Each of a gym machine's two pivot housings has an open end where a bolt turns with the shaft; this part closes it against fingers and dust. The housing is 70 mm outside and bored 61.98 mm. Measured inward from its end face, a circlip's face lies at 12 mm and a turning disc of 36 mm diameter at 6 mm. The M12 bolt head on that disc stands 1.5 mm out past the end face. An M4 set screw comes radially through the housing wall, 5 mm in. No working load reaches the part, but it is in plain view, is wiped with disinfectant, and comes off for bearing service. The yearly need is 600.

The bolt head stands proud of the housing, so a flat disc won't do: the cap must be hollow. It is turned from 6061 aluminium bar, which gives a clean visible face that doesn't rust.

A spigot of 61.9 mm slides into the bore with 0.08 mm of play and comes out by hand. It is 8 mm long, which stops 4 mm short of the circlip and gives the set screw metal to press on, 3 mm from the spigot's end.

The hollow is 40 mm across, 2 mm clear of the turning disc all round. It is 10.5 mm deep from the spigot's end, so it clears the bolt head by 1 mm and leaves a 2.5 mm front wall. The 70 mm rim, 5 mm thick, matches the housing's outside and covers its end face. Chamfers of 1 mm ease entry and take the sharp edge off the front.

CAD program (CadQuery, mm):

```python
"""Pivot cap."""

import cadquery as cq

HOUSING_D = 70
BEARING_D = 62
RETAINER_D = 36
PIVOT_CAP_T, PIVOT_CAP_SPIGOT, PIVOT_CAP_D, PIVOT_CAP_HOLLOW = 5, 8, BEARING_D - 0.1, 10.5

result = (
    cq.Workplane("XY")
    .circle(HOUSING_D / 2)
    .extrude(PIVOT_CAP_T)
    .faces("<Z")
    .workplane()
    .circle(PIVOT_CAP_D / 2)
    .extrude(PIVOT_CAP_SPIGOT)
    .faces("<Z or >Z")
    .edges()
    .chamfer(1)
    .faces("<Z")
    .workplane()
    .hole(RETAINER_D + 4, PIVOT_CAP_HOLLOW)  # clears the retainer and its bolt
)
```
